- Drive wheel of a 4 kg floor robot, 400,000 a year. Each of the two carries 20 N and passes on 0.3 N·m, at times 1 N·m.
- Datum: the gearbox's outer face, on the axle's line, counted outward.
- Axle: from 5 to 12 mm. At 5 mm it is Ø10 with a flat 3.8 mm from its middle; round and flat taper by 1° a side toward its end. Its end takes a 2.9 mm screw.
- Bearing: 10 × 19 × 5, flush at 5 mm. Only its inner ring, Ø12.9, turns. Round it stands a fixed boss, Ø23, also up to 5 mm.
- Tyre: rubber, Ø70 outside, 60.6 bore when free, 18 wide, its middle at 10.5 mm.
- Hair and grit lie on the floor, and hair must not wind into the bearing.

Hair decides the inside of this wheel. A ring of 24.6 mm bore laps the fixed boss by 3 mm with about 1 mm of gap, so a hair has to turn two corners to reach the bearing.

The rim is 62 mm across and stretches the tyre by 2%, which holds it without glue. A 2 mm web joins rim and hub, and six ribs stiffen it. The mould parts in the web's plane, so everything draws to one side or the other. The screw's head sits in the hollow outside the web.

The hub ends 0.05 mm from the bearing in a 12.4 mm face, so it can touch only the turning ring. Its D-shaped hole fits the axle with 0.02 mm a side.

ABS is the cheap choice, and the flat is its weak place. At 0.3 N·m its edge sees about 12 MPa, but at 1 N·m about 40, close to yield. That needs an endurance test.

CAD program (CadQuery, mm):

```python
"""Wheel. Its inner ring laps the bearing's boss, as a labyrinth against hair."""

from math import radians, tan
import cadquery as cq

SMALL, MEDIUM, LARGE = 2.2, 2.9, 3.5  # thread-forming screws
CLEAR = {SMALL: 2.5, MEDIUM: 3.2, LARGE: 3.9}
LEAN = 1
WHEEL_D = 70
WHEEL_W = 18
TRACK = 240
ARM_X = 109.5


def lean(height):
    """How far a drafted wall moves over a height."""
    return height * tan(radians(LEAN))


def disc(d, start, end, taper=0):
    """A round that has its full size at start and narrows toward end."""
    return cq.Workplane("XY", origin=(0, 0, start)).circle(d / 2).extrude(end - start, taper=taper)


def turned(*points):
    """A profile of (radius, z) points, revolved about the axle."""
    return cq.Workplane("XZ").polyline(points).close().revolve(360, (0, 0, 0), (0, 1, 0))


middle, r = TRACK / 2 - ARM_X, WHEEL_D / 2 - 4
low, high = middle - WHEEL_W / 2, middle + WHEEL_W / 2

rim = turned(
    (r - 2.3 + lean(13 - low), low),
    (r - lean(13 - low), low),
    (r, 13),
    (r - lean(high - 13), high),
    (r - 2.3 + lean(high - 13), high),
    (r - 2.3, 13),
)
inner_ring = turned((12.3, 12), (14, 12), (14 - lean(10), 2), (12.3 + lean(10), 2))
ribs = (
    cq.Workplane("XY", origin=(0, 0, 12))
    .polarArray((13.5 + r - 1.5) / 2, 0, 360, 6)
    .rect(r - 1.5 - 13.5, 1.6)
    .extrude(-10, taper=LEAN)
)

# a round with one flat
shaft = disc(10.04, 5, 12, LEAN).intersect(
    cq.Workplane("XZ")
    .polyline([(-6, 5), (3.82, 5), (3.82 - lean(7), 12), (-6, 12)])
    .close()
    .extrude(6, both=True)
)

wheel = (
    rim.union(disc(2 * r - 2, 12, 14))
    .union(inner_ring)
    .union(ribs)
    .union(disc(13.8, 12, 5.8, LEAN))
    .union(disc(12.4, 5.05, 5.8))  # bears on the inner ring only
    .cut(shaft)
    .cut(disc(CLEAR[MEDIUM], 12, 14))
)

result = wheel
```
